- Fitted to the leading end of a slide's carriage, it pushes loose chips along the channel so that they do not reach the drive behind.
- Datum: channel's mid-width and underside, z up, in mm.
- Carriage end face: |y| up to 61, z 49 to 67, with M4 threads at y −50, 0 and 50, z 57.
- Channel: floor z 7 between y ±36; ledges z 25 outside that, rising to 27.5 beyond |y| 52; walls from |y| 62.5.
- Rails on the ledges: 15 wide, y ±44.5, top z 37.5.
- Rack: y −36 to −19, top z 26, teeth towards +y.
- Grease nipples behind the guard at y ±44.5, z 43.5 must take a 10 mm coupler with it fitted.
- In a crash two bumpers, 16 diameter with a 1 mm rounded rim and an 8 mm hole, press it against the carriage at y ±25, z 56 with 8.2 kN together.
- Moves at up to 2.35 m/s. 500 a year.

Everything the guard must follow lies in one cross-section, so a flat sheet does it: 2 mm 5052-H32, laser-cut, deburred and anodised, with no bend.

Its outline keeps clear of whatever stands still. The foot runs 2.5 mm above the floor, and the notch for the rack leaves 3 mm above it and 2.5 mm beside the teeth. Over the rails there are 4 mm. Outside each rail a leg reaches down to z 31 to close the gap before the wall.

Above each rail the notch continues 11 mm wide up to z 49, which lets the 10 mm coupler onto the nipple.

The bumpers strike where the carriage backs the sheet, so it is squeezed, not bent. On a bumper's face of about 104 mm², 4.1 kN gives 39 MPa, which this alloy bears easily.

CAD program (CadQuery, mm):

```python
"""Front guard, drawn lying flat: x here is the channel's y, y is its height z, and the thickness runs along z, toward the carriage."""

import cadquery as cq

CLEAR = {3: 3.4, 4: 4.5, 5: 5.5}
SEAT_Z = 25
RAIL_Y = 44.5
NIPPLE_Z = 18.5
GUARD, GUARD_Y, GUARD_TOP, GUARD_FOOT, GUARD_SCREW_Z = 2, 60, 66, 9.5, 57
GUARD_LEG_Z, GUARD_RAIL_Z, GUARD_RAIL_Y, GUARD_INNER_Y, GUARD_RACK_Y, GUARD_RACK_Z = 31, 41.5, 53.5, 35, -16.5, 29
GREASE_PORT = 11  # a notch over each rail lets a 10 mm grease coupler onto the front nipples
FRONT_GUARD_YS = (-50, 0, 50)

half = GREASE_PORT / 2
top = SEAT_Z + NIPPLE_Z + half


def guard_corners():
    """A guard's outline (y, z): it reaches down between the ledges, and is notched for rails, greasing and rack."""
    port = [(RAIL_Y - half, GUARD_RAIL_Z), (RAIL_Y - half, top), (RAIL_Y + half, top), (RAIL_Y + half, GUARD_RAIL_Z)]
    leg = [*port, (GUARD_RAIL_Y, GUARD_RAIL_Z), (GUARD_RAIL_Y, GUARD_LEG_Z), (GUARD_Y, GUARD_LEG_Z), (GUARD_Y, GUARD_TOP)]
    apron = [(-GUARD_INNER_Y, GUARD_RAIL_Z), (-GUARD_INNER_Y, GUARD_RACK_Z), (GUARD_RACK_Y, GUARD_RACK_Z), (GUARD_RACK_Y, GUARD_FOOT),
             (GUARD_INNER_Y, GUARD_FOOT), (GUARD_INNER_Y, GUARD_RAIL_Z)]
    return [(-y, z) for y, z in leg[::-1]] + apron + leg


corners = guard_corners()
screw_ys = FRONT_GUARD_YS

plate = (
    cq.Workplane("XY")
    .polyline(corners)
    .close()
    .extrude(GUARD)
    .edges("|Z")
    .filter(lambda e: abs(e.Center().y - top) > 0.01)
    .fillet(1)
    .edges("|Z")
    .filter(lambda e: abs(e.Center().y - top) < 0.01)
    .fillet(half - 0.5)
    .faces(">Z")
    .workplane(origin=(0, 0, GUARD))
    .pushPoints([(y, GUARD_SCREW_Z) for y in screw_ys])
    .hole(CLEAR[4])
)

result = plate
```
